Cover the electronics tub in a spraying drone's tail. Measure aft from the middle of the battery well, sideways from the centreline, and up from the squeezed rim gasket.

- **Tub:** from -71 to 168 mm aft; half width 160 mm, then 202 mm from 62 mm aft, with slanted rear corners.
- **M4 pillars, tops at zero height:** (-32, ±118) and (148, ±110).
- **Battery:** 128 × 186 mm, lifted out upward. Its overhang reaches 107 mm aft, ±33 mm wide, with its underside 3.5 mm up.
- **Socket:** a 16 × 50 mm head rises through the cover at 92 mm; its gasketed shoulder seals from below.
- **Battery latch:** 32 × 40 mm, its seat 40.9 mm up from 112 mm aft, two M4 at (121, ±14.5). It may pull up with 300 N.
- **Two antennas:** M10 studs at (99, ±155), 54.6 mm up.

Sun, rain, hose rinsing. 2,000 a year.

Water has to stay out although the battery passes through, so the cover wraps round the well on three sides. Behind the well, a flat shelf 2.5 mm thick surrounds the socket and presses on its gasket. The overhang clears that shelf by 1 mm.

I mould it in ASA, which keeps its strength in sunlight. Walls are 2.5 mm, and everything opens towards the parting line: the outer sides lean 5° and the battery notch 2°. Where the cover reaches out beyond the tub's straight sides, a 2 mm inner wall stands on the gasket instead of the outer skin.

Each screw sits at the bottom of a 9 mm well and clamps a floor on its pillar, so the pillars set the gasket's squeeze. The latch gets a sunken flat seat with two through-holes, and each antenna a 26 mm boss with a 10.5 mm hole. The latch seat's stiffness under 300 N remains to be tested. The sloping roof alone would end the seat's flat at 139 mm aft and leave the latch's last 5 mm hanging free, so a step 1.7 mm high carries the flat on past the latch's end at 144 mm.

The four screw holes, two latch holes and two antenna holes all lead into the tub, and the screw wells hold water over theirs. So each cover screw has a rubber-bonded sealing washer under its head, at most 8.5 mm across to fit the well. The latch and both antennas are bedded in neutral-cure silicone sealant, which also goes under the heads of the latch's two screws and into their holes. Whatever is taken off is bedded afresh.

The model, in build123d:

```python
"""Tail cover. x runs aft and z up; the brief's zero lies at x = 182, z = 573.4."""

import math
from build123d import *

def cos(degrees):
    return math.cos(math.radians(degrees))


def tan(degrees):
    return math.tan(math.radians(degrees))


Y = Vector(0, 1, 0)
Z = Vector(0, 0, 1)
SIDES = (-1, 1)
CUT, KEEP = Mode.SUBTRACT, Mode.INTERSECT
RIM_Z = 572
SIDE_Y = 160
END_X = 350
TAIL_X = 111
LOBE_X = 244
LOBE_Y = 202
COVER_WALL, COVER_EDGE = 2.5, 12
FOAM_GAP = 1.4
COVER_Z = RIM_Z + FOAM_GAP
COVER_CORNER = (END_X, 137)
TAIL_COVER = [(TAIL_X, 190, 22), (267, LOBE_Y, 30), (*COVER_CORNER, 22)]
TAIL_ROOF = ((TAIL_X, 656), (END_X, 606), 1500, 5)
TAIL_COVER_SCREWS = [(x, y * s) for x, y in ((150, 118), (330, 110)) for s in SIDES]
GNSS_AT, GNSS_Z = (281, 155), 628
BATTERY_X = 182
BATTERY_T = 128
BATTERY_W = 186
BATTERY_TOP = 620
PACK_PLAY = 0.5
WELL_BACK, WELL_SIDE = BATTERY_X + BATTERY_T / 2 + PACK_PLAY, BATTERY_W / 2 + PACK_PLAY
SOCKET_X = 274
SOCKET_HEAD = (16, 50)
PLUG_TOP = BATTERY_TOP - 4
PLUG_END = SOCKET_X + 15
PLUG_HALF_W = 33
CASE_X = PLUG_END + 5
CASE_Z = PLUG_TOP - 1.7
CASE_LENGTH = 32
CASE_SCREWS = [(CASE_X + 9, 14.5 * s) for s in SIDES]


def rect(x0, x1, y0, y1):
    return [(x0, y0), (x1, y0), (x1, y1), (x0, y1)]


def centred(length, width, x=0, y=0):
    return rect(x - length / 2, x + length / 2, y - width / 2, y + width / 2)


def both_sides(half):
    """The corners of one side, then their mirror images across y = 0."""
    return [*half, *[(p[0], -p[1], *p[2:]) for p in reversed(half) if p[1]]]


def outline(corners, radius=0, inset=0, plane=Plane.XY):
    """A sketch through corners (x, y) or (x, y, radius), rounded, with each side moved inward by inset."""
    points = [Vector(p[0], p[1]) for p in corners]
    hand = math.copysign(1, sum(a.cross(b).Z for a, b in zip(points, points[1:] + points[:1])))
    turns = []
    for k, (corner, point) in enumerate(zip(corners, points)):
        before, after = (point - points[k - 1]).normalized(), (points[(k + 1) % len(points)] - point).normalized()
        point += Z.cross(before + after) * (hand * inset / (1 + before.dot(after)))
        r = corner[2] if len(corner) > 2 else radius
        if r:
            r = max(r - inset * hand * math.copysign(1, before.cross(after).Z), 0.3)
            half = before.get_angle(after) / 2
            turns.append((point - before * r * tan(half), point + (after - before).normalized() * (r / cos(half) - r), point + after * r * tan(half)))
        else:
            turns.append((point,))
    edges = []
    for last, turn in zip(turns[-1:] + turns, turns):
        edges.append(Edge.make_line(last[-1], turn[0]))
        if len(turn) == 3:
            edges.append(Edge.make_three_point_arc(*turn))
    return plane * Face(Wire(edges))


def pad(corners, z0, z1, draft=0, radius=0, inset=0, plane=Plane.XY, mode=Mode.ADD):
    """Extrudes an outline from z0 to z1; draft narrows it on the way."""
    foot = outline(corners, radius, inset, plane.offset(z0))
    if draft:
        loft([foot, outline(corners, radius, inset + abs(z1 - z0) * tan(draft), plane.offset(z1))], ruled=True, mode=mode)
    else:
        extrude(foot, z1 - z0, dir=plane.z_dir, mode=mode)


def boss(at, along, d, length, draft=0, mode=Mode.ADD):
    """A round boss from a point; draft narrows it on the way."""
    plane = Plane(at, z_dir=along)
    add(Solid.make_cone(d / 2, d / 2 - length * tan(draft), length, plane) if draft else Solid.make_cylinder(d / 2, length, plane), mode=mode)


def bore(at, along, d, depth, draft=0):
    boss(at, along, d, depth, draft, CUT)


def dome(half, roof, inset):
    """A cover's body, or with inset the room inside it: leaning sides under an arched roof."""
    (x0, z0), (x1, z1), radius, lean = roof
    chord = Vector(x1 - x0, 0, z1 - z0)
    centre = Vector(x0, -300, z0) + chord / 2 + Y.cross(chord).normalized() * math.sqrt(radius**2 - chord.length**2 / 4)
    above = [(x, y, max(r, 100 * tan(lean) + COVER_EDGE + 2)) for x, y, r in half]
    sections = [outline(both_sides(plan), inset=inset + h * tan(lean), plane=Plane.XY.offset(COVER_Z + h)) for plan, h in ((half, 0), (above, 100))]
    with BuildPart() as body:
        loft(sections, ruled=True)
        boss(centre, Y, 2 * (radius - inset), 600, mode=KEEP)
        fillet([e for e in body.edges() if e.bounding_box().min.Z > COVER_Z + 1], COVER_EDGE - inset)
    return body.part


def battery_notch():
    back, wide = WELL_BACK + 0.2, WELL_SIDE + 0.2
    return both_sides([(TAIL_X - 20, wide, 0), (back, wide, 7), (back, PLUG_HALF_W + 3, 8), (PLUG_END + 3, PLUG_HALF_W + 3, 6)])


half = TAIL_COVER
roof = TAIL_ROOF
screws = TAIL_COVER_SCREWS
tail = True

skin, top, floor = dome(half, roof, 0), COVER_Z + 100, COVER_Z + COVER_WALL
latch_seat = rect(PLUG_END, END_X, -22, 22)
with BuildPart() as walls:
    for s in SIDES:
        over_rail = rect(0, LOBE_X + 1, s * (SIDE_Y - 1), s * 250)
        pad(over_rail, COVER_Z, top, -0.55, 8, inset=-2)
        pad(over_rail, COVER_Z, top, 0.55, 8, mode=CUT)
with BuildPart() as room:
    add(dome(half, roof, COVER_WALL))
    add(walls.part, mode=CUT)
    for x, y in screws:
        bore((x, y, COVER_Z), Z, 13, 110, -1)
    if tail:
        pad(battery_notch(), COVER_Z, top, -2, inset=-COVER_WALL, mode=CUT)
        pad(rect(PLUG_END, CASE_X + CASE_LENGTH + 4, -24.5, 24.5), CASE_Z - 4, top, -5, mode=CUT)
        for s in SIDES:
            boss((GNSS_AT[0], s * GNSS_AT[1], GNSS_Z - COVER_WALL), -Z, 21, 25, -4)
with BuildPart() as hood:
    add(skin)
    if tail:
        pad(battery_notch(), COVER_Z, top, -2, mode=CUT)
        pad(rect(WELL_BACK + 0.5, PLUG_END + 4, -PLUG_HALF_W - 12, PLUG_HALF_W + 12), COVER_Z, floor)
        pad(centred(*SOCKET_HEAD, SOCKET_X), COVER_Z, floor, -2, 3, inset=-0.6, mode=CUT)
        pad(latch_seat, CASE_Z, top, -5, mode=CUT)
        pad(rect(CASE_X, CASE_X + CASE_LENGTH + 1, -22, 22), CASE_Z - 3, CASE_Z, 5)  # bears the latch's end, where the roof slopes away
        for x, y in CASE_SCREWS:
            bore((x, y, CASE_Z), -Z, 4.5, 5)
        for s in SIDES:
            boss((GNSS_AT[0], s * GNSS_AT[1], GNSS_Z), -Z, 26, 25, -4)
            bore((GNSS_AT[0], s * GNSS_AT[1], GNSS_Z), -Z, 10.5, COVER_WALL + 1)
    add(room.part, mode=CUT)
    for x, y in screws:
        bore((x, y, floor), Z, 9, 110, -1)  # takes the screw's head and its sealing washer
        bore((x, y, COVER_Z), Z, 4.5, COVER_WALL)

result = hood.part
```
